One of two side weights that balance a robot's forearm, this piece bolts to one flank of a swinging crank and should give at least 1.0 kN m about the crank's pivot. Take the pivot as datum, with the crank level, x outwards and z up, in mm. The flat seat on the crank begins at x = 800. Two M20 tie rods come through it at (865, -20) and (945, 28), and two 20 mm dowels stand 28 mm out of it at (855, 35) and (955, -35). Beyond the crank's end, three slabs weighing 162 kg together hang against the weight's inner face on two more M20 rods, at (1060, -80) and (1150, 100). The rods' nuts are at their far ends. Each of the two outer slabs takes an M16 lifting eye in its own sloping top edge. A crane lifts the weight into place. Quantity: 100 a year.

Moment is wanted, so the mass goes far out and the material should be dense. Cast steel gives a tenth more mass than iron in the same outline.

The block is about 415 x 394 x 124 mm and weighs some 115 kg. Its centre lies 1.035 m from the pivot: 115 x 9.81 x 1.035 = 1.17 kN m. Sand casting gives the seven-sided outline with its draft and the bevelled outer end without cutting; only the inner face is machined, because crank and slabs both bear on it.

All four rods screw into blind M20 threads, 40 mm deep, in that face. So the outer side stays closed, and the weight can carry the slabs before it is hung. Two reamed holes, 30 mm deep, slip over the dowels, which take the shear off the tie rods. An M20 thread in the sloping top edge takes a lifting eye, which alone serves only for the bare weight. With the slabs on, the load is 115 + 162 = 277 kg and its centre lies some 120 mm inwards of that eye, so from it alone the load would hang tipped by about 30 degrees. It must then be slung from three eyes, this one and those of the two outer slabs, with the chains set so that the inner face hangs upright.

The part in CadQuery (millimetres):

```python
"""Near weight."""

import math
import cadquery as cq

STOCK = 4
FIT = 0.02
PITCHES = {4: 0.7, 5: 0.8, 6: 1, 8: 1.25, 10: 1.5, 12: 1.75, 16: 2, 20: 2.5}
TAP_DRILLS = {4: 3.3, 5: 4.2, 6: 5, 8: 6.8, 10: 8.5, 12: 10.2, 16: 14, 20: 17.5}

WEIGHT_IN = 156
WEIGHT_Y = 280
WEIGHT_FACET = 30
WEIGHT = [(822, 56, 14), (822, -96, 30), (891, -169, 30), (1103, -163, 30), (1237, -43, 20), (1225, 167, 20), (1097, 225, 20)]
TIE_RODS = [(865, -20), (945, 28)]
ROD_BITE = 30
SLAB_RODS = [(1060, -80), (1150, 100)]
DOWEL_D, DOWEL_LENGTH, DOWEL_SEAT = 20, 60, 32  # seat: how deep they are pressed in
DOWEL_SPOTS = [(855, 35), (955, -35)]
WEIGHT_EYE, WEIGHT_EYE_SLOPE = (1010, 172), 32  # a thread for an eye bolt


def outline(points, y):
    """A polygon square to Y; the third number rounds that corner."""
    spots = [cq.Vector(x, z) for x, z, r in points]
    wire = cq.Workplane("XZ", origin=(0, y, 0))
    for k, (x, z, r) in enumerate(points):
        spot = spots[k]
        a = (spots[k - 1] - spot).normalized()
        b = (spots[(k + 1) % len(spots)] - spot).normalized()
        half = a.getAngle(b) / 2
        start = spot + a * (r / math.tan(half))
        middle = spot + (a + b).normalized() * (r / math.sin(half) - r)
        end = spot + b * (r / math.tan(half))
        wire = wire.lineTo(start.x, start.y) if k else wire.moveTo(start.x, start.y)
        wire = wire.threePointArc((middle.x, middle.y), (end.x, end.y))
    return wire.close().val()


def tapped(plane, points, size, thread):
    """Tapped holes along the plane's normal, with threads at their major diameter."""
    depth = thread + math.ceil(3 * PITCHES[size])
    start = plane.workplane(offset=-0.5)
    drills = start.pushPoints(points).circle(TAP_DRILLS[size] / 2).extrude(depth + 0.5)
    threads = start.pushPoints(points).circle(size / 2).extrude(thread + 0.5)
    return drills.union(threads)


# steel, because the foundry pours no iron this thick
facets = [(x - WEIGHT_FACET * (x > 1200) + 12 * (x < 830), z + 5 * (z < -150) - 4 * (z > 200), r) for x, z, r in WEIGHT]
casting = cq.Solid.makeLoft(
    [
        outline(WEIGHT, -(WEIGHT_IN - STOCK)),
        outline([(x + (1030 - x) / 80, z - z / 80, r) for x, z, r in WEIGHT], -(WEIGHT_Y - WEIGHT_FACET)),
        outline([(x + (1030 - x) / 40, z - z / 40, r) for x, z, r in facets], -WEIGHT_Y),
    ],
    True,
)

weight_face = cq.Workplane("XZ", origin=(0, -WEIGHT_IN, 0))
pad = weight_face.center(1030, 28).rect(440, 420).extrude(-6)

x, z = math.cos(math.radians(90 + WEIGHT_EYE_SLOPE)), math.sin(math.radians(90 + WEIGHT_EYE_SLOPE))
eye_face = cq.Workplane(cq.Plane((WEIGHT_EYE[0], -210, WEIGHT_EYE[1]), (0, 1, 0), (-x, 0, -z)))

dowel_holes = (
    weight_face.workplane(offset=-0.5)
    .pushPoints(DOWEL_SPOTS)
    .circle((DOWEL_D + FIT) / 2)
    .extrude(DOWEL_LENGTH - DOWEL_SEAT + 2 + 0.5)
)

result = (
    cq.Workplane(obj=casting)
    .cut(pad)
    .cut(tapped(eye_face, [(0, 0)], 20, 32))
    .cut(dowel_holes)
    .cut(tapped(weight_face, TIE_RODS + SLAB_RODS, 20, ROD_BITE + 10))
)
```
